- Ten thousand a year, one in each small soft gripper. It joins the gripper's rubber sleeve to a robot's hollow stem and lets the air through.
- Datum: the outer face, flush with the sleeve's top; depths run down the common axis.
- Stem: male M5 x 0.8, 4.5 mm long, with a flat sealing ring 8 mm outside, tightened to 1.5 N m.
- Sleeve seat, in soft silicone:
  - round mouth, 12.2 mm
  - hexagon pocket from 1.5 to 8 mm, 12.4 mm across flats, corners cut to 13.9 mm and tapering at 30° to 12.2 mm at the bottom
  - throat from 8 mm down, 10.4 mm, opening into the air chamber from about 11 mm
- It must not turn, leak or come out between -70 and +80 kPa.
- Mass: 4 g at most.

The stem's thread settles the material. At 1.5 N m an M5 thread pulls with about 1,500 N, too much for common plastics, and brass would weigh nearly 10 g. Aluminium 6061-T6 comes to about 3.1 g.

It is turned from 12 mm hexagon bar, so the bar's own flats become the key. They leave 0.2 mm a side in the pocket for silicone adhesive, and it is this bond that stops the insert from turning: soft rubber alone would give way round the flats at 1.5 N m. Key and head offer about 330 mm² at a radius of about 6 mm, so the bond sees just under 0.8 MPa in shear; the adhesive must hold 2 MPa or more. The corners are turned to 13.5 mm, and the 12 mm round head above them lets the sleeve's lip close over.

Below the key, a 10 mm neck clears the throat and takes surplus adhesive. Then an 11.8 mm barb stretches the throat by 0.7 mm a side, which seals the air. Its nose tapers to about 10.1 mm, so it enters the 10.4 mm throat before spreading it.

The thread is 6 mm deep for a 4.5 mm stem. Its 4.2 mm tap drill runs through as the air passage.

The part in CadQuery (millimetres):

```python
"""Port insert. The sealing face lies at z = 0."""

import math
import cadquery as cq

INSERT_D = 12
INSERT_EDGE = 0.15
HEAD_LENGTH = 1.5  # the sleeve's lip snaps over the key's corners here
KEY_FLATS, KEY_CORNERS, KEY_LENGTH = 12, 13.5, 6.5  # the bar's own flats, with the corners turned round
NECK_D, NECK_LENGTH = 10, 1.3  # it clears the throat, and takes the surplus adhesive
BARB_D, BARB_LAND = 11.8, 1.2
LEAD_IN, LEAD_ANGLE = 1.5, 30  # the nose is smaller than the throat that it spreads
PORT_D, PORT_PITCH = 5, 0.8
PORT_DEPTH = 6  # the tap drill runs on through as the air passage
KEY_END = HEAD_LENGTH + KEY_LENGTH
BARB_AT = KEY_END + NECK_LENGTH
INSERT_LENGTH = BARB_AT + BARB_LAND + LEAD_IN
TAP_DRILL = PORT_D - PORT_PITCH
LEAD_SLOPE = math.tan(math.radians(LEAD_ANGLE))
KEY_LEAD = (KEY_CORNERS - BARB_D) / 2 / LEAD_SLOPE


def key(gap=0):
    """The insert's hexagon, below its face at z = 0; with a gap all round, the pocket for it."""
    r = KEY_CORNERS / 2 + gap
    hexagon = cq.Workplane("XY").polygon(6, (KEY_FLATS + 2 * gap) / math.cos(math.pi / 6)).extrude(-INSERT_LENGTH)
    return (
        cq.Workplane("XZ")
        .polyline([(0, -HEAD_LENGTH), (0, -KEY_END), (BARB_D / 2 + gap, -KEY_END), (r, KEY_LEAD - KEY_END), (r, -HEAD_LENGTH)])
        .close()
        .revolve(360, (0, 0), (0, 1))
        .intersect(hexagon)
    )


head, neck, barb = INSERT_D / 2, NECK_D / 2, BARB_D / 2
result = (
    cq.Workplane("XZ")
    .polyline([
        (0, 0), (0, -INSERT_LENGTH), (barb - LEAD_IN * LEAD_SLOPE, -INSERT_LENGTH), (barb, LEAD_IN - INSERT_LENGTH),
        (barb, -BARB_AT - INSERT_EDGE), (barb - INSERT_EDGE, -BARB_AT), (neck, -BARB_AT), (neck, -HEAD_LENGTH),
        (head, -HEAD_LENGTH), (head, -INSERT_EDGE), (head - INSERT_EDGE, 0),
    ])
    .close()
    .revolve(360, (0, 0), (0, 1))
    .union(key())
    .copyWorkplane(cq.Workplane("XY"))
    .pushPoints([(0, 0)])
    .cskHole(PORT_D, PORT_D + 2 * INSERT_EDGE, 90, depth=PORT_DEPTH)
    .pushPoints([(0, 0)])
    .hole(TAP_DRILL)
)
```
